At the head and the foot of a bookcase's back, one cross member ties the two rear posts together; a single design must serve both places, 600 a year. Take the datum midway between the posts, which stand 720 mm apart, at the centre of their mortises (10.2 thick, 60.2 high, 23 mm deep). In front lies an 18 mm board, its top 45 mm above the datum and its edge 17 mm ahead; an 8 × 8 mm tongue runs along its underside and must be free to move 2 mm. Behind, five 10 mm back boards bear on a plane 15 mm from the datum, with 3.5 × 25 screws at 0, ±147 and ±294 mm, at datum height. On the upper one sit two 2.5 mm steel wall brackets, each with two 3.5 × 30 screws, driven down at ±290 and ±310 mm above the mortises' mid-thickness; one bracket may pull with 250 N. Indoor humidity varies from 35 to 65%.

The rail has to tie the posts, hold a board that moves, and give screws a good bite from two directions. I make it of teak, planed to 30 × 90 mm, so it fills the space up to the back boards and ends level with the front board's top. The tenons are 10 × 60 × 22 mm: a third of the thickness, and deep enough in height to resist racking.

The groove is 8.2 mm high and 9 mm deep. The tongue enters 6 mm, which leaves 3 mm behind it for the 2 mm of movement.

Pilot holes are 2.5 mm, about 0.7 of the screw. Those for the back are 16 mm deep, those for the brackets 28.5 mm, down the middle of the thickness and clear of the groove. A 250 N pull 60 mm from a post bends the rail with 250 × 60 × 660 / 720 / 13,500 = about 1 MPa.

The lower rail carries four bracket holes it does not use. That costs less than a second part.

The model, in CadQuery:

```python
"""Rear rail. One piece for top and bottom; the upper one takes the wall brackets."""

import cadquery as cq

WIDTH = 820
POST_W = 50
RAIL_T, RAIL_H = 30, 90  # thickness and height
EASE = 1.5  # radius on the edges of posts and rails
FIT = 0.2  # play of the board's tongue in the height of its groove
TENON_T, TENON_L = 10, 22
RAIL_TENON = 60
BOARD_T = 18
TONGUE = 8
BOARD_GROOVE = TONGUE + 1
BACK_BOARDS = 5
BACK_PITCH = 147
BACK_T = 10
OPENING = WIDTH - 2 * POST_W
GROOVE_DROP = BOARD_T - (TONGUE + FIT) / 2  # from a rail's top to the middle of its groove
BACK_X = [(i - (BACK_BOARDS - 1) / 2) * BACK_PITCH for i in range(BACK_BOARDS)]
PILOT_D = 2.5
SHORT_SCREW = 25
LONG_SCREW = 30
BRACKET_T = 2.5
BRACKET_X, BRACKET_PITCH = 300, 20  # for wall studs at 600
BRACKET_SCREWS = [h * BRACKET_X + e * BRACKET_PITCH / 2 for h in (-1, 1) for e in (-1, 1)]


def pilot_depth(screw_length, through):
    return screw_length - through + 1


def rail(length, height, tenon):
    """Tenoned at both ends."""
    tenons = cq.Workplane("XY").box(length + 2 * TENON_L, TENON_T, tenon)
    return cq.Workplane("XY").box(length, RAIL_T, height).edges("|X").fillet(EASE).union(tenons)


def cross_rail(height, tenon):
    """Grooved for the tongue of a board that lies flush with its top."""
    groove = (
        cq.Workplane("XY")
        .box(OPENING, BOARD_GROOVE, TONGUE + FIT)
        .translate((0, (RAIL_T - BOARD_GROOVE) / 2, height / 2 - GROOVE_DROP))
    )
    return rail(OPENING, height, tenon).cut(groove)


result = (
    cross_rail(RAIL_H, RAIL_TENON)
    .faces("<Y")
    .workplane(origin=(0, 0, 0))
    .pushPoints([(x, 0) for x in BACK_X])
    .hole(PILOT_D, pilot_depth(SHORT_SCREW, BACK_T))
    .faces(">Z")
    .workplane(origin=(0, 0, 0))
    .pushPoints([(x, 0) for x in BRACKET_SCREWS])
    .hole(PILOT_D, pilot_depth(LONG_SCREW, BRACKET_T))
)
```
